- The port on an oven's front panel where the user clamps on a vacuum pump's hose.
- Hose side: ISO 2861 KF16. Flange 30 mm across, rim 3 mm, back face at 15 degrees, recess 17.2 x 2.5 mm for the centring ring.
- Datum: the panel's front face. The panel is 2.5 mm thick, with a 17.2 mm round hole that has two flats 15.2 mm apart.
- Rear side: 3/8 in compression joint for 9.53 mm tube. Thread 9/16-20, ferrule seat at 40 degrees. The tube's end stands 29 mm behind the datum.
- A lock nut on the same thread, 8 mm high, holds the port from behind.
- The hose may pull with 50 N sideways. The port must not turn while nuts are tightened.
- Clear bore 7.1 mm; water vapour and nitrogen. 300 a year.

Flange, panel seat and tube joint share one axis, so a single piece turned from stainless 304 bar does all three and adds no joint that could leak.

In front, a 20 mm neck carries the KF16 face 28 mm out from the panel, which leaves the clamp room behind the rim. Two flats 17 mm apart at the neck's root take a spanner. In the panel sits a 17 mm spigot with flats 15 mm apart; they key it against turning. It is 2.2 mm long, less than the panel's thickness, so the lock nut clamps the panel and not the spigot.

The threaded shank ends 39 mm behind the panel's face. A 9.6 mm socket goes 10 mm in, to stop the tube at 29 mm, and opens into the ferrule seat. The weakest ring is the thread relief, 12.6 mm outside and 7.1 inside: 50 N x 32 mm / 177 mm³ is about 9 MPa.

The part in build123d (millimetres):

```python
"""Pump flange."""

from math import radians, tan
from build123d import *

BORE = 7.1
UNF_D = 14.3
SOCKET = 13
BALL_DEPTH = 16
SHANK_L, SOCKET_D, SEAT_D, SEAT_ANGLE, RELIEF_D, RELIEF_W, LEAD_IN = 39, 9.6, 11.6, 40, 12.6, 2, 0.8
SHANK_SOCKET, DRILL_POINT = SHANK_L - BALL_DEPTH - SOCKET, BORE / 2 / tan(radians(70))
KEY_D, KEY_FLATS, KEY_H = 17, 15, 2.2  # the ports' spigots in the panel
KF_D, KF_RIM, KF_RECESS, KF_DEPTH, KF_NECK, KF_H, KF_FLATS = 30, 3, 17.2, 2.5, 20, 28, 17  # ISO 2861 KF16
KF_CONE = (KF_D - KF_NECK) / 2 * tan(radians(15))
FLATS_H = 6
SUB = Mode.SUBTRACT
Z = Vector(0, 0, 1)


def rod(d, z0, z1, mode=Mode.ADD):
    with Locations((0, 0, (z0 + z1) / 2)):
        Cylinder(d / 2, abs(z1 - z0), mode=mode)


def bar(length, width, z0, z1, mode=Mode.ADD):
    with Locations((0, 0, (z0 + z1) / 2)):
        Box(length, width, abs(z1 - z0), mode=mode)


def turned(*profile):
    """A solid of revolution about z, from (diameter, z) corners."""
    with BuildPart() as p:
        with BuildSketch(Plane.XZ):
            Polygon(*[(d / 2, z) for d, z in profile], align=None)
        revolve(axis=Axis.Z)
    return p.part


def bulkhead(head, bore):
    """A port's head on a 9/16-20 shank with the socket and 40 degree ferrule seat of a 3/8 in compression fitting; flats key it in the panel."""
    with BuildPart() as p:
        add(turned((0, 0), (KEY_D, 0), (KEY_D, -KEY_H), (RELIEF_D, -KEY_H), (RELIEF_D, -KEY_H - RELIEF_W), (UNF_D, -KEY_H - RELIEF_W),
                   (UNF_D, LEAD_IN - SHANK_L), (UNF_D - 2 * LEAD_IN, -SHANK_L), (0, -SHANK_L)))
        with Locations((0, -KEY_FLATS), (0, KEY_FLATS)):
            bar(KEY_D, KEY_FLATS, -KEY_H, 0, SUB)
        add(head)
        with Locations(Plane((0, 0, -SHANK_L), z_dir=-Z)):
            CounterSinkHole(SOCKET_D / 2, SEAT_D / 2, SHANK_SOCKET, SEAT_ANGLE)
            Hole(bore / 2)
        add(turned((0, -SHANK_L), (BORE, -SHANK_L), (BORE, 0), (0, DRILL_POINT)), mode=SUB)
    return p.part


with BuildPart() as p:
    add(turned((0, 0), (KF_NECK, 0), (KF_NECK, KF_H - KF_RIM - KF_CONE), (KF_D, KF_H - KF_RIM), (KF_D, KF_H), (0, KF_H)))
    rod(KF_RECESS, KF_H - KF_DEPTH, KF_H, SUB)
    with Locations((0, -KF_FLATS), (0, KF_FLATS)):
        bar(KF_D, KF_FLATS, 0, FLATS_H, SUB)

result = bulkhead(p.part, BORE)
```
